- Supports a lifting pin in the side beam of a transformer station's steel base. Each station has four such points; 600 pieces a year.
- The beam is a channel, open outward. Datum: its flange tips, y = 0, at mid-height. The web's outer face is at y 70, and 230 mm is clear between the flanges.
- The pin is 60 mm across and lies level at mid-height. It passes through this part and through the 10 mm web.
- The sling pulls upward, up to 50 mm outside y = 0. Two pins may have to carry the whole 7 t, so 34 kN each.
- Nothing but the pin may stand out past the flange tips.
- Outdoors, close to wet ground.

Held by the web alone, the pin would put 34.3 kN × 125 mm = 4.3 kN m into a 10 mm plate and bend it. A second support at the flange tips turns that moment into two upright forces 72 mm apart.

A U of 6 mm S235, laser-cut and folded, gives that support. It is 230 mm high, so its edges meet both flanges for welding, and its 70 mm legs reach the web. Its face ends flush with the flange tips.

The face carries more than the sling's pull: 34.3 × 125 / 72 = 60 kN. The U is 150 mm wide, which leaves 45 mm on each side of the hole. If those two strips carried everything, they would see 60,000 / (90 × 6) = 111 MPa, under half the yield. The hole is 60.2 mm, so the pin slides in and still bears closely before it is welded. The bends have an inside radius of 8 mm.

The model, in FreeCAD:

```python
"""Lug box."""

import FreeCAD as App
import Part
from FreeCAD import Vector

PY = Vector(0, 1, 0)
SKID_H, SKID_FLANGE, SKID_WALL = 250, 80, 10
WEB_Y = SKID_FLANGE - SKID_WALL
LUG_BOX_W = 150
LUG_D = 60
BOX_T = 6


def rounded_block(width, y, height, r):
    """Block from y to WEB_Y, with its two upright edges at y rounded."""
    block = Part.makeBox(width, WEB_Y - y, height, Vector(-width / 2, y, -height / 2))
    edges = [e for e in block.Edges
             if abs(e.CenterOfMass.z) < 1e-6 and abs(e.CenterOfMass.y - y) < 1e-6]
    return block.makeFillet(r, edges)


def web_box(width):
    """U that closes the channel between its flanges."""
    height = SKID_H - 2 * SKID_WALL
    r = 8
    outside = rounded_block(width, 0, height, r + BOX_T)
    inside = rounded_block(width - 2 * BOX_T, BOX_T, height, r)
    return outside.cut(inside)


def make_lug_box():
    pin_hole = Part.makeCylinder((LUG_D + 0.2) / 2, BOX_T, Vector(0, 0, 0), PY)
    return web_box(LUG_BOX_W).cut(pin_hole)


result = make_lug_box()
Part.show(result)
```
